A pneumatic gripper's 84 mm cylinder is open towards the robot, and this part closes it against 8 bar while lying on the robot's flange (z = 0). The housing's end face is at z = 8, with six M5 threads at 49.5 mm radius, 15° either side of three arms at 90°, 210° and 330° (counterclockwise, seen from the housing); the piston must stop at z = 10.9 on its rim, inside which a 76.6 mm belly hangs to z = 3.0 over its middle 40 mm and to 7.3 at its edge. Three M10 screws on a 97 mm circle, midway between the arms, and two 6 mm dowels 96 mm apart, at 60° and 240°, pass through, two air passages at 48.5 mm radius, 15° either side of the M10 at 150°, need M5 ports to the flange, the one at 135° also feeding the piston's underside, and two switch slots at 52 mm radius, 13° either side of the M10 at 270°, must stay open; 600 a year.

The cover must seal, centre itself and stop the piston. It is turned from 7075-T6 on both sides, then milled and drilled.

A spigot 83.85 mm across and 2.9 mm high enters the bore. Its groove, 81.7 mm at the root, takes an O-ring of 1.5 mm cord in 1.15 mm of depth. The spigot's top is the piston's stop.

Inside it a recess of 77.6 mm swallows the belly. Its floor falls from z = 5 at the edge to 2.7 in the middle, 0.3 mm under the piston. So thin a middle is acceptable even over a hole in the flange's centre: reckoned as a freely supported plate, 2.7 mm thick across the whole recess, it sees about 206 MPa at 8 bar, under half the yield strength of 7075-T6.

At 8 bar the air pushes with 4.4 kN, or 740 N a screw, which six countersunk M5 hold easily. Their heads lie below the face, so the cover sits flat on the robot.

A cross hole at z = 4.6, plugged outside, leads air from its passage into the recess.

The model, in CadQuery:

```python
"""Base cover."""

import math
import cadquery as cq

ARMS = (90, 210, 330)
GROOVE_VALLEY, PORT_VALLEY, PURGE_VALLEY = VALLEYS = (270, 150, 30)
EDGE = 0.3  # lead-in chamfer on small seats
DRILL_POINT = 118
BODY_D = 114
BASE_T = 8
GROOVE_ANGLE = 13
NOTCH_W, NOTCH_AT = 10.5, 52.8  # the slots' wider entries in the base cover
BORE_D = 84
SPIGOT_H, SPIGOT_PLAY = 2.9, 0.15  # the anodic coats take 0.06 of the play
BASE_RECESS_D, BASE_FLOOR, BASE_FLOOR_RIM = 77.6, 2.7, 5
BASE_GROOVE_D = 81.7
BASE_GROOVE_W = 1.85
BASE_GROOVE_Z = 8.3
PISTON_Z = BASE_T + SPIGOT_H
BELLY_FLAT_D = 40
MOUNT_PCD, DOWEL_SPAN = 97, 96  # robot flange: 3 x M10 or M8 from above, and 2 dowels 6 H7
BASE_SCREW_AT, BASE_SCREW_ANGLE = 49.5, 15
PORT_ANGLE = 15
PASSAGE_AT = 48.5
PORT_A, PORT_B = PORT_VALLEY + PORT_ANGLE, PORT_VALLEY - PORT_ANGLE
CROSS_B_Z = 4.6

CROSS_B_D, CROSS_B_DEPTH = 3.3, 20
CROSS_B_THREAD_D, CROSS_B_THREAD_DEPTH = 4, 6
BASE_SCREW_D, BASE_SCREW_MOUTH = 5.5, 11.6
MOUNT_CLEAR, DOWEL_CLEAR = 10.5, 6.5
BASE_PORT_D = 5


def tan(angle):
    return math.tan(math.radians(angle))


def turned(angle, x):
    """A point or direction, turned about the gripper's axis."""
    return x * math.cos(math.radians(angle)), x * math.sin(math.radians(angle))


MOUNTS = [turned(a, MOUNT_PCD / 2) for a in VALLEYS]
DOWELS = [turned(PORT_VALLEY + side * 90, DOWEL_SPAN / 2) for side in (-1, 1)]
BASE_SCREWS = [turned(a + side * BASE_SCREW_ANGLE, BASE_SCREW_AT) for a in ARMS for side in (-1, 1)]
PASSAGES = [turned(a, PASSAGE_AT) for a in (PORT_A, PORT_B)]

rim, spigot, root = BODY_D / 2, (BORE_D - SPIGOT_PLAY) / 2, BASE_GROOVE_D / 2
cover = (
    cq.Workplane("XZ")
    .polyline([
        (0, 0), (rim, 0), (rim, BASE_T), (spigot, BASE_T), (spigot, BASE_GROOVE_Z), (root, BASE_GROOVE_Z), (root, BASE_GROOVE_Z + BASE_GROOVE_W),
        (spigot, BASE_GROOVE_Z + BASE_GROOVE_W), (spigot, PISTON_Z - EDGE), (spigot - EDGE, PISTON_Z), (BASE_RECESS_D / 2, PISTON_Z),
        (BASE_RECESS_D / 2, BASE_FLOOR_RIM), (BELLY_FLAT_D / 2, BASE_FLOOR), (0, BASE_FLOOR),
    ])
    .close()
    .revolve(360, (0, 0), (0, 1))
)

# notches and plain through holes, from the flange's top face
cover = (
    cover.copyWorkplane(cq.Workplane("XY", origin=(0, 0, BASE_T)))
    .polarArray(NOTCH_AT + NOTCH_W / 2, GROOVE_VALLEY - GROOVE_ANGLE, 2 * GROOVE_ANGLE, 2)
    .slot2D(2 * NOTCH_W, NOTCH_W)
    .cutBlind(-BASE_T)
    .pushPoints(MOUNTS).hole(MOUNT_CLEAR)
    .pushPoints(DOWELS).hole(DOWEL_CLEAR)
    .pushPoints(PASSAGES).hole(BASE_PORT_D)
)

# countersunk screws, from below, where y runs the other way
underside = cq.Plane(origin=(0, 0, 0), xDir=(1, 0, 0), normal=(0, 0, -1))
cover = (
    cover.copyWorkplane(cq.Workplane(underside))
    .pushPoints([(x, -y) for x, y in BASE_SCREWS])
    .cskHole(BASE_SCREW_D, BASE_SCREW_MOUTH, 90)
)

# threaded air hole, from the rim inwards
inward = cq.Plane(origin=(*turned(PORT_B, rim), CROSS_B_Z), xDir=(*turned(PORT_B, -1), 0), normal=(0, 0, 1))
cross_b = (
    cq.Workplane(inward)
    .polyline([
        (0, 0), (0, CROSS_B_THREAD_D / 2), (CROSS_B_THREAD_DEPTH, CROSS_B_THREAD_D / 2),
        (CROSS_B_THREAD_DEPTH, CROSS_B_D / 2), (CROSS_B_DEPTH, CROSS_B_D / 2),
        (CROSS_B_DEPTH + CROSS_B_D / 2 / tan(DRILL_POINT / 2), 0),
    ])
    .close()
    .revolve(360, (0, 0), (1, 0))
)

result = cover.cut(cross_b)
```
